On a small driverless vehicle a steel guard plate hangs outside each drive wheel, so that a shove on the bodywork can't reach the tyre. This part holds the guard's upper edge off the chassis wall.

- Chassis wall: steel plate 9.53 mm thick, with a slot 9.93 mm wide and 12.4 mm high. Datum: the slot's centre on the wall's outer face.
- Guard: 3.42 mm thick, its inner face 70.3 mm out from the datum face, with a countersunk hole for an M4 x 12 screw level with the slot's centre.
- The tyre comes no nearer than 40 mm below the slot's centre; a cover plate lies 44 mm above it.
- Load: 300 N pushing the guard straight inward.
- Nothing may stand out on the wall's inner side.
- Indoor use.
- 600 a year.

The job is a short strut between a wall and a plate, so a flat bar shape cut from plate will do. I laser-cut it from the wall's own 9.53 mm S235 and weld it in.

A tab 12 mm high enters the slot and sets height and angle before welding. It is 8 mm long, so it ends 1.5 mm short of the wall's inner face. The body is 20 mm high, which leaves a 4 mm shoulder above and below the tab to set the 70.3 mm reach.

The outer end has an M4 thread 10.5 mm deep. The screw passes 3.42 mm of guard and enters 8.6 mm. The thread sits mid-thickness with 2.8 mm of steel on each side, and is tapped after welding. Under 300 N the 20 x 9.53 mm section sees under 2 MPa, so the thread and the weld settle the size, not the load.

The part in build123d (millimetres):

```python
"""Guard stay. Stands out from a side wall, over the wheel; y runs from the wall's face."""

from build123d import *

WIDTH = 540
PLATE = 9.53
COVER_T = 3
SIDE_Y = WIDTH / 2 - COVER_T
WALL_Y = 188.5
TAB_DEPTH = 8
WALL_FACE = WALL_Y + PLATE / 2
GUARD_T = 3.42
STAY_W = 20
STAY_TAB = 12
PITCH = {2: 0.4, 3: 0.5, 4: 0.7, 5: 0.8, 6: 1, 8: 1.25, 10: 1.5}
TAP_DRILL = {2: 1.6, 3: 2.5, 4: 3.3, 5: 4.2, 6: 5, 8: 6.8, 10: 8.5}
DOWN = (Align.CENTER, Align.CENTER, Align.MAX)


def facing(point, way):
    return Plane(point, z_dir=way).location


def drilled(places, d, depth):
    with Locations(*places):
        Cylinder(d / 2, depth, align=DOWN, mode=Mode.SUBTRACT)


def tapped(places, d, depth):
    """Blind threads, drilled three pitches deeper."""
    drilled(places, d, depth)
    drilled(places, TAP_DRILL[d], depth + 3 * PITCH[d])


reach = SIDE_Y - GUARD_T - WALL_FACE
with BuildPart() as stay:
    with BuildSketch(Plane.YZ):
        Rectangle(reach, STAY_W, align=(Align.MIN, Align.CENTER))
        Rectangle(2 * TAB_DEPTH, STAY_TAB)
    extrude(amount=PLATE / 2, both=True)
    tapped([facing((0, reach, 0), (0, 1, 0))], 4, 10.5)

result = stay.part
```
